- One sheet of the fixed core of an eight-pole, three-phase servo motor. The stack is 37.8 mm long.
- The field alternates at 420 Hz. It is about 0.8 T in the gap, over 11.9 mm of bore for each pole.
- Rotor: 34 mm across, and needs 0.5 mm of air.
- Winding: 24 coil sides, evenly spaced, the first at 7.5°. Each has 57 wires of 0.6 mm over the enamel, inside film 0.2 mm thick.
- Housing: aluminium, bore 63.00 mm. It must still grip the core at 120 °C and 5 Nm.
- A 2 mm pin through the housing enters the rim parallel to the 0° line, 8.15 mm from it, and ends 29 mm along it from the axis.
- The sheets must become one solid stack.
- Needed: 324,000 a year.

Loss at 420 Hz calls for thin sheet, so I take M270-35A at 0.35 mm; 108 make the stack. At 324,000 a year a progressive die pays.

The bore is 35 mm. Teeth are parallel, 2.3 mm wide: they carry 0.8 x 4.58 / 2.3 = 1.6 T. Behind the slots 3.25 mm of ring carries half a pole, 0.8 x 11.9 / 2 / 3.25 = 1.5 T. Both stay short of hard saturation.

That leaves slots of about 35 mm². The wires fill 57 x 0.6² = 20.5 mm² by their squares, which leaves room for the film. The mouths are 1.5 mm wide.

Six round notches in the rim take weld seams, and a square notch takes the pin. All lie behind teeth, where the ring has most metal. Beside the pin's notch it still narrows to 2.6 mm, which carries 0.8 x 11.9 / 2 / 2.6 = 1.8 T and saturates. I accept that, as it is about 2 mm long and at one place in the rim: at some 15 A/mm it takes 30 A, against 640 A for the field's two crossings of the 0.5 mm of air. The die must cut the outside at 63.3 mm, as it is ground after welding to the 63.10 mm that the model shows. The 0.10 mm of grip outlasts 120 °C, since aluminium outgrows steel here by 0.07 mm per 100 K.

The model, in CadQuery:

```python
"""Stator lamination."""

import math
import cadquery as cq

FRAME = 70
SHRINK = 0.1  # stator in the housing, held to 0.015 either way; 0.035 is left at rated load (housing 120 C), and it lasts to 160 C
STATOR_OD = 63
STATOR_BORE = 35
STATOR_T = 0.35
SLOTS, TOOTH_W, SLOT_MOUTH, SLOT_SEAT, SLOT_BOTTOM = 24, 2.3, 1.5, 18.5, 28.3
SLOT_HALF = 180 / SLOTS
SLOT_CENTRE = (SLOT_BOTTOM + TOOTH_W / 2) / (1 + math.sin(math.radians(SLOT_HALF)))
SLOT_R = SLOT_BOTTOM - SLOT_CENTRE
WELD_NOTCHES, WELD_NOTCH_D = 6, 2
PIN_D, PIN_L, PIN_PLAY = 2, 6, 0.1  # a pin through the housing keys the stack, behind a tooth and under the rating plate
PIN_Y = STATOR_OD / 2 * math.sin(math.radians(2 * SLOT_HALF))


def polar(r, angle):
    return r * math.cos(math.radians(angle)), r * math.sin(math.radians(angle))


NOTCH_HOLES = [polar(STATOR_OD / 2, 360 / WELD_NOTCHES * (k + 0.5)) for k in range(WELD_NOTCHES)]
PIN_NOTCH = [(x, PIN_Y + way * (PIN_D + PIN_PLAY) / 2) for x, way in ((FRAME / 2 - PIN_L, 1), (FRAME / 2 - PIN_L, -1), (STATOR_OD / 2, -1), (STATOR_OD / 2, 1))]


def slot_points(inset, start):
    """A slot on the x axis, inset from the iron: the flank's foot at x = start, its head, and the bottom."""
    r = SLOT_R - inset
    u, v = polar(r, 90 + SLOT_HALF)
    return (start, v - (SLOT_CENTRE + u - start) * math.tan(math.radians(SLOT_HALF))), (SLOT_CENTRE + u, v), (SLOT_CENTRE + r, 0)


def slot_shape(inset, start):
    (x0, y0), (x1, y1), bottom = slot_points(inset, start)
    return (
        cq.Workplane("XY")
        .polyline([(x1, y1), (x0, y0), (x0, -y0), (x1, -y1)])
        .threePointArc(bottom, (x1, y1))
        .close()
        .extrude(STATOR_T)
    )


slot = slot_shape(0, SLOT_SEAT).val()
slots = cq.Workplane("XY").polarArray(0, SLOT_HALF, 360, SLOTS).eachpoint(lambda loc: slot.moved(loc))
mouths = cq.Workplane("XY").polarArray(SLOT_SEAT, SLOT_HALF, 360, SLOTS).rect(3, SLOT_MOUTH).extrude(STATOR_T)
weld_notches = cq.Workplane("XY").pushPoints(NOTCH_HOLES).circle(WELD_NOTCH_D / 2).extrude(STATOR_T)
pin_notch = cq.Workplane("XY").polyline(PIN_NOTCH).close().extrude(STATOR_T)

lamination = (
    cq.Workplane("XY")
    .circle((STATOR_OD + SHRINK) / 2)
    .circle(STATOR_BORE / 2)
    .extrude(STATOR_T)
    .cut(slots)
    .cut(mouths)
    .cut(weld_notches)
    .cut(pin_notch)
)

result = lamination
```
